The sensors on a spraying drone's nose need a fairing. They seal their own leads, so it needn't be watertight. Datum: on the front frame's flat face, midway across it and 39 below the deck; x across, y up, depth forward.
- The seat is 230 wide, from y -42 to 36. M4 threads are at (±92, 21).
- Two lamps, 32 mm across, at (±72, -12), reach depth 41.
- Two lenses, 14 mm, at (±50, 22), reach depth 39.
- A camera barrel, 30 mm across and 30 long, turns on an axis across the nose at y -12, depth 36. Its yoke is 44 wide. It looks from 20 degrees up to straight down.
- A deck overhangs at y 39, out to depth 41.5.
- Sun, hosing and knocks from crops. 20,000 a year.

A thin shell in sunlight suggests ASA, which keeps its colour and toughness outdoors without paint.

It is a shallow tray, 224 x 75.5 mm and 40 mm deep, with 2.5 mm walls. That leaves 1.5 mm under the deck and the same behind its nose, so an upright branch that reaches the deck meets its edge before the cover. Stems that end lower, and level branches, strike the cover itself. The sides lean by 2 degrees and the front edge is rounded to 4 mm. Inside, that edge has a 1.5 mm round, which keeps the wall at 2.5 mm. A sharp corner there would leave only 1.9 mm where knocks land.

The screws sit at the bottom of two deep wells that reach the frame. Short M4 screws can then be used, and they clamp 3 mm of plastic on metal instead of pulling in the shell's front.

Lamps and lenses get round windows with 0.5 mm of room a side. The camera has a 48 x 36 mm opening, and below it a notch, 38 mm wide, cuts through the lower wall. Without the notch, the wall would block the view straight down.

The part in CadQuery (millimetres):

```python
"""Front cover."""

from math import radians, tan
import cadquery as cq

SIDES = (-1, 1)  # left, right
DRAFT = 1
FAR_WALL = -110
FRAME_PAD = 0.5
DECK_NOSE = -152
SHELL_WALL = 2.5
COVER_Y, COVER_Z, COVER_BOLTS = 112, (-38, 37.5), (92, 21)
LAMP_AT = (72, -12)
LAMP_D = 32
CAMERA_Z = -12
CAMERA_D = 30
VISION_Z = 22
VISION_BASE = 100
COVER_DEPTH = FAR_WALL - FRAME_PAD - DECK_NOSE - 1.5


def cover_outline(inset=0):
    return (
        cq.Sketch()
        .rect(2 * (COVER_Y - inset), COVER_Z[1] - COVER_Z[0] - 2 * inset)
        .vertices()
        .fillet(14 - inset)
    )


def drafted(height, inset=0, draft=2):
    """The cover's outline, moved inward by inset, as a prism that narrows from z = 0 toward height."""
    top = cover_outline(inset + height * tan(radians(draft)))
    return (
        cq.Workplane("XY", origin=(0, sum(COVER_Z) / 2, 0))
        .placeSketch(cover_outline(inset), top.moved(cq.Location(cq.Vector(0, 0, height))))
        .loft(ruled=True)
    )


def pegs(d, z0, z1, spots, draft=DRAFT):
    """Bosses or core pins, d across at z0, that narrow down toward z1."""
    tip = d / 2 - (z0 - z1) * tan(radians(draft))
    peg = cq.Solid.makeCone(tip, d / 2, z0 - z1, cq.Vector(0, 0, z1))
    return cq.Workplane("XY").pushPoints(spots).eachpoint(lambda loc: peg.moved(loc))


def camera_notch(draft=3):
    """Lets the camera look straight down."""
    depth = 23
    inset = depth * tan(radians(draft))
    return (
        cq.Workplane("XY", origin=(0, COVER_Z[0] + 3, COVER_DEPTH + 1))
        .rect(38, 20)
        .workplane(offset=-depth)
        .rect(38 - 2 * inset, 20 - 2 * inset)
        .loft(ruled=True)
    )


def make_front_cover():
    """Its rim lies on z = 0, on the front frame's face."""
    wells = [(k * COVER_BOLTS[0], COVER_BOLTS[1]) for k in SIDES]
    lamps = [(k * LAMP_AT[0], LAMP_AT[1]) for k in SIDES]
    eyes = [(k * VISION_BASE / 2, VISION_Z) for k in SIDES]
    front_wall = cq.Workplane("XY", origin=(0, 0, COVER_DEPTH - SHELL_WALL))

    cover = drafted(COVER_DEPTH).faces(">Z").edges().fillet(4)
    # the wall stays as thick round the front edge
    room = drafted(COVER_DEPTH - SHELL_WALL, SHELL_WALL).faces(">Z").edges().fillet(4 - SHELL_WALL)
    cover = cover.cut(room)

    cover = cover.union(pegs(15, COVER_DEPTH - 1, 0, wells))
    cover = cover.cut(pegs(10.6, COVER_DEPTH, 3, wells))
    cover = cover.cut(cq.Workplane("XY").pushPoints(wells).circle(4.5 / 2).extrude(4))

    cover = cover.cut(front_wall.pushPoints(lamps).circle((LAMP_D + 1) / 2).extrude(SHELL_WALL))
    cover = cover.cut(front_wall.pushPoints(eyes).circle(15 / 2).extrude(SHELL_WALL))
    camera_window = (
        cq.Workplane("XY", origin=(0, CAMERA_Z, COVER_DEPTH - SHELL_WALL))
        .rect(48, CAMERA_D + 6)
        .extrude(SHELL_WALL)
        .edges("|Z")
        .fillet(4)
    )
    return cover.cut(camera_window).cut(camera_notch())


result = make_front_cover()
```
